This piece closes the driven end of a cross-flow fan and passes the motor's torque to the blades. 300,000 a year.

Everything is centred on the fan's axis; lengths run from the plane where the last bladed section ends. That section is moulded in SAN and 95 mm across. Its 35 blade tips lie between radii 36.1 and 45.8 mm and stand 1 mm past the plane. They must be located and joined permanently.

On the motor side is a brass hub with a knurled seat, 13 mm across and 10 mm long, then a shoulder of 18 mm. The fixed end wall of the air duct is 6.4 mm from the plane, with an opening for the hub.

The motor gives at most 20 W at 1,400 rpm. Air is damp, and the fan must run true.

The blades are SAN, so the disc is SAN too and can be welded to them by ultrasound. It is 95 mm across and 3 mm thick, which leaves 3.4 mm to the duct's wall.

A ring groove 1 mm deep, between radii 35.8 and 46.2 mm, takes the blade tips. It keeps the blades centred while they are welded and works at any angle.

Torque is at most 20 W / 147 rad/s = 0.14 N·m. At the 6.5 mm radius of the hub's seat that is 21 N, spread over about 400 mm² of knurl. The disc is moulded round the hub, so the knurl, which is drawn plain, fills with resin and nothing has to be pressed in.

Three millimetres of disc would hold only a third of the seat, so a 19 mm boss continues inward to the full 10 mm. It lies inside the fan, where there is room, and leaves 3 mm of resin round the brass.

The part in FreeCAD (millimetres):

```python
"""Fan disc."""

import math

import FreeCAD as App
import Part
from FreeCAD import Vector

DRAFT = 0.6
FAN_D = 95
RING_T = 3
GROOVE = 1
BLADE_IN = 35.5
BLADE_OUT = 45.8
HUB_SEAT_D = 13
HUB_SEAT_L = 10


def fan_ring():
    """The plain disc, whose groove takes the blade tips of the last bladed section."""
    groove = Part.makeCylinder(BLADE_OUT + 0.4, GROOVE).cut(
        Part.makeCylinder(BLADE_IN + 0.3, GROOVE)
    )
    return Part.makeCylinder(FAN_D / 2, RING_T).cut(groove)


seat_r = (HUB_SEAT_D + 6) / 2
seat_h = HUB_SEAT_L - RING_T
hub_seat = Part.makeCone(
    seat_r,
    seat_r - seat_h * math.tan(math.radians(DRAFT)),
    seat_h,
    Vector(0, 0, 0),
    Vector(0, 0, -1),
)

bore = Part.makeCylinder(HUB_SEAT_D / 2, HUB_SEAT_L + 2, Vector(0, 0, -seat_h - 1))

plate = fan_ring().fuse(hub_seat).cut(bore).removeSplitter()

result = plate
Part.show(result)
```
